The trays of a serving robot hang in an upright loop. This part covers the outside of the loop's front leg. It carries no tray load, but people lean on it.

Datum: the robot's upright axis and the floor.
- Outer surface, round about the axis: radius 167 mm at 443 mm height, 216 at 517, 250 at 690, 253 at 820 and 241 at 1,045.
- Below: two 5 mm pegs at 443 mm height, 158 mm from the axis, 45 degrees to each side of straight ahead. The part slides onto them from the front.
- Inside: a 4 mm plate, outer face 211 mm ahead, with M4 screws from within at 60 mm to each side, 680 and 953 mm high.
- Sides: a lining's flange covers the edges, about 122 mm from the middle above 600 mm height.
- Above: a hood begins at 1,060 mm; its wall is thinned to 1.35 mm over the lowest 6 mm to take a lap.
- A sensor unit passes through, 135 mm wide, from 1,018 mm up. Its housing covers the place from outside, about 195 mm wide and from 1,000 to 1,100 mm high, with a gap of 0.1 mm to the surface and no seal.
- No screw in view, and no water through the upper seam. 1,000 a year.

The shell is ABS, 3 mm thick, and follows the given curve. The hard part is filling it. The gate sits on the lower edge, out of view, and from there the plastic flows about 640 mm along the curve, 213 times the wall. So a band 200 mm wide up the middle is 3.7 mm thick, which brings the ratio down to 173.

Four bosses reach in to the plate, each with an M4 insert 8 mm deep, so every screw is hidden. At the foot, two forks with 6.2 mm slots slide round the pegs; 0.6 mm to each side allows for shrinkage.

The upper edge ends in a lip, 1.35 mm thick and 6 mm high, that stands behind the hood. Water running down the hood passes outside it. A notch in that edge lets the sensor unit through. It takes away the lip over 146 of the edge's 245 mm, and there only the unit's housing keeps water off. Left bare, the housing's 0.1 mm joint would let water creep into the notch. So once the housing is on, a 3 mm bead of neutral-curing silicone is laid along its top and both sides; its bottom stays open to drain. On each side the bead crosses the 0.6 mm seam under the hood, and is pressed into it there, or water would run along the seam behind the bead. The bead has to be cut before the housing, the hood or this part comes off, and laid anew afterwards.

Bosses and forks all point backward, the way the mould opens.

CAD program (build123d, mm):

```python
"""Front skin. z = 0 is the floor, and the robot's axis is z. The part is modelled facing +x, so +x is ahead here, though the constant for it is called BACK."""

import math
from functools import cache
from build123d import *

WALL = 3
SEAM = 0.6
BOND = 0.1
DRAFT = 0.7
LAP = 6
LAP_PLAY = 0.3
SKIRT_TOP = 395
LOOP_PROFILE = ((156, 432), (167, 443), (191, 472), (216, 517), (238, 585), (250, 690), (253, 820), (251, 940), (241, 1045), (225, 1100), (196, 1145), (156, 1175), (100, 1192), (16, 1200))
LOOP_SIDE = ((206, 446), (180, 462), (149, 486), (132, 527), (126, 600))  # half width, height
LOOP_BOTTOM, LOOP_TOP = 443, 1200
FRONT_HEM = (1060, 0)
PANEL_ANGLE, PANEL_R, PANEL_TAPER = 21, 22, 3
OPENING_X = 203
HEAD_NOTCH = (146, 64)
HEAD_NOTCH_Z = 1045
CLEAR = {3: 3.4, 4: 4.5, 5: 5.5, 6: 6.6, 8: 9}
PILOT = 3.4
BOSS_D = 8.4
INSERT_L = 8
FLOW_LEADER = (200, 3.7)  # width and wall of a band that lets the tall skins fill from their lower edges
LUG_W = 16
LUG_DRAFT = 0.55
LUG_RELIEF = 0.3
LUG_RIBS = (6, 1)
PILLAR_R = 158
SPIGOT = (5, 6)
SPIGOT_PLAY = 0.6
FORK_ARM = 5.3
WAIST_LUG_ANGLES = (-45, 45)
HEAVY_T = 4
LEG_PLATE_W = 188
SKIN_BOSS_Y, SKIN_BOSS_Z = 60, (680, 953)
BACK = (1, 0, 0)
RIGHT = (0, 1, 0)
SIDES = (-1, 1)


def sin(degrees):
    return math.sin(math.radians(degrees))


def cos(degrees):
    return math.cos(math.radians(degrees))


def tan(degrees):
    return math.tan(math.radians(degrees))


def polar(radius, angle):
    return radius * cos(angle), radius * sin(angle)


LIP = (WALL - LAP_PLAY) / 2
WAIST_LUGS = [polar(PILLAR_R, a) for a in WAIST_LUG_ANGLES]
LEG_X = OPENING_X + WALL + BOND + LEG_PLATE_W / 2 * tan(DRAFT)  # inner face of the leg plate, behind the liner
UPRIGHT_X = LEG_X + HEAVY_T
SKIN_BOSSES = [(s * SKIN_BOSS_Y, z) for z in SKIN_BOSS_Z for s in SIDES]


@cache
def inside(profile, inset, tangents=None):
    """Points of a smooth profile, moved inward by inset."""
    curve, steps = Edge.make_spline([Vector(*p) for p in profile], tangents and [Vector(*t).normalized() for t in tangents], scale=False), 5 * len(profile)
    ways = [(curve @ (k / steps), curve % (k / steps)) for k in range(steps + 1)]
    return [(p.X - inset * t.Y, p.Y + inset * t.X) for p, t in ways]


def spun(points):
    """The solid of revolution inside a curve of (radius, height)."""
    with BuildPart() as body:
        with BuildSketch(Plane.YZ):
            with BuildLine():
                Spline(points) if len(points) > 2 else Line(points)
                Polyline(points[-1], (0, points[-1][1]), (0, points[0][1]), points[0])
            make_face()
        revolve(axis=Axis.Z)
    return body.part


def block(x, y, z):
    """A box between two values on each axis."""
    return Solid.make_box(x[1] - x[0], y[1] - y[0], z[1] - z[0], Plane((x[0], y[0], z[0])))


FAR = (-400, 400)


def loop_profile(inset):
    return inside(LOOP_PROFILE, inset, ((1, 1), (-30, 1)))


def loop_side(inset):
    return inside(LOOP_SIDE, inset, ((-5, 3), (0, 1)))


@cache
def loop_body(inset):
    """The loop's outside is an egg about the robot's axis."""
    return spun(loop_profile(inset))


@cache
def loop_slab(inset):
    """What lies between the loop's two rims."""
    side = loop_side(inset)
    with BuildPart() as body:
        with BuildSketch(Plane.YZ):
            with BuildLine():
                Spline(side)
                Polyline(side[-1], (side[-1][0], LOOP_TOP + 60), (0, LOOP_TOP + 60), (0, SKIRT_TOP), (side[0][0], SKIRT_TOP), side[0])
            make_face()
            mirror(about=Plane.YZ)
        extrude(amount=FAR[1], both=True)
    return body.part


def bosses(plane, points, within, hole=PILOT, outside=BOSS_D, straight=0, length=60):
    """Drafted screw bosses from their seats on a plane up to a wall; an insert's seat is straight."""
    with BuildPart() as one:
        with BuildSketch(Plane.XZ):
            narrowing = (length - straight) * tan(DRAFT) * 0.8
            Polygon((hole / 2, 0), (outside / 2, 0), (outside / 2 + length * tan(DRAFT), length), (hole / 2 - narrowing, length), *[(hole / 2, straight)] * bool(straight), align=None)
        revolve(axis=Axis.Z)
    return [one.part.moved(plane.location * Pos(p)) & within for p in points]


def lugs(points, z, within, ribs=(), width=LUG_W, rib_pitch=LUG_RIBS[0]):
    """Drafted lugs that run from a cover's wall inward, along x. Where one lies on a plate, below (0) or above (1), two level ribs make its seat."""
    length, half = 70, width / 2
    low, high = LUG_RELIEF * (0 in ribs), WALL - LUG_RELIEF * (1 in ribs)
    with BuildPart() as lug:
        for x in (-half, length):
            with BuildSketch(Plane((x, 0, (low + high) / 2), RIGHT, BACK)):
                Rectangle(width + 2 * x * tan(2 * DRAFT), high - low + 2 * x * tan(LUG_DRAFT))
        loft()
        for face in ribs:
            with Locations(*[(-CLEAR[4], s * rib_pitch / 2, face * WALL / 2) for s in SIDES]):
                Box(length, LUG_RIBS[1], WALL / 2, align=(Align.MIN, Align.CENTER, Align.MIN))
    return [lug.part.moved(Pos(x, y, z)) & within for x, y in points]


def forks(points, z, within, peg, ribs=()):
    """Lugs that slide round pegs as their cover goes on along x"""
    half = peg / 2 + SPIGOT_PLAY
    with BuildPart() as slots:
        with BuildSketch(Plane.XY.offset(z - 1)):
            with Locations(*points):
                Circle(half)
                Polygon((0, -half), (0, half), (-LUG_W, half + 2), (-LUG_W, -half - 2), align=None)
        extrude(amount=2 * WALL)
    return [fork - slots.part for fork in lugs(points, z, within, ribs, 2 * (half + FORK_ARM), 2 * half + FORK_ARM)]


def loop_panel(body, bottom, top, start=SEAM / 2):
    """The wall of the loop's +x half between two heights; its rims end under the liner's flanges."""
    with BuildPart() as panel:
        add(body(0))
        add(body(WALL), mode=Mode.SUBTRACT)
        add(block((start, FAR[1]), FAR, (bottom, top)), mode=Mode.INTERSECT)
        add(loop_slab(WALL + SEAM), mode=Mode.INTERSECT)
    return panel.part


def over_lip(zone):
    """The face of the loop's wall in a zone; without it a lip is left."""
    return zone - loop_body(WALL - LIP)


def head_notch():
    """The head's camera and bosses pass through the front skin and hood here. Silicone along the top and sides of the head's housing keeps water out."""
    with BuildPart() as notch:
        with BuildSketch(Plane((OPENING_X - 20, 0, HEAD_NOTCH_Z), RIGHT, BACK)) as outline:
            Rectangle(*HEAD_NOTCH)
            chamfer(outline.vertices(), 4)
        extrude(amount=100)
    return notch.part


def hood_zone(hem, grow):
    """All that lies over a hood's lower edge, grown outward; the panel's sides are square to the wall."""
    z, drop = hem
    with BuildPart() as zone:
        if drop:
            for x in (OPENING_X / 2, FAR[1]):
                with BuildSketch(Plane((x, 0, z - grow), RIGHT, BACK)) as panel:
                    Trapezoid(2 * (x * tan(PANEL_ANGLE) + grow), drop, 90 - PANEL_TAPER, rotation=180, align=(Align.CENTER, Align.MIN))
                    fillet(panel.vertices().group_by(Axis.Y)[0], PANEL_R + grow)
            loft(ruled=True)
        add(block(FAR, FAR, (z - grow, z + FAR[1])))
    return zone.part


hem = FRONT_HEM

seam, (width, wall) = hood_zone(hem, SEAM / 2), FLOW_LEADER
with BuildPart() as panel:
    add(loop_panel(loop_body, LOOP_BOTTOM, hem[0] + 2 * LAP))
    add((loop_body(WALL / 2) - loop_body(wall)) & (block((0, FAR[1]), (-width / 2, width / 2), (LOOP_BOTTOM, LOOP_TOP)) - seam))
    for cut in (hood_zone(hem, SEAM / 2 - LAP), over_lip(seam), head_notch()):
        add(cut, mode=Mode.SUBTRACT)
    add(bosses(Plane.YZ.offset(UPRIGHT_X), SKIN_BOSSES, loop_body(WALL - 1), 5, 10, INSERT_L))
    add(forks(WAIST_LUGS, LOOP_BOTTOM, loop_body(WALL - 1), SPIGOT[0]))

result = panel.part
```
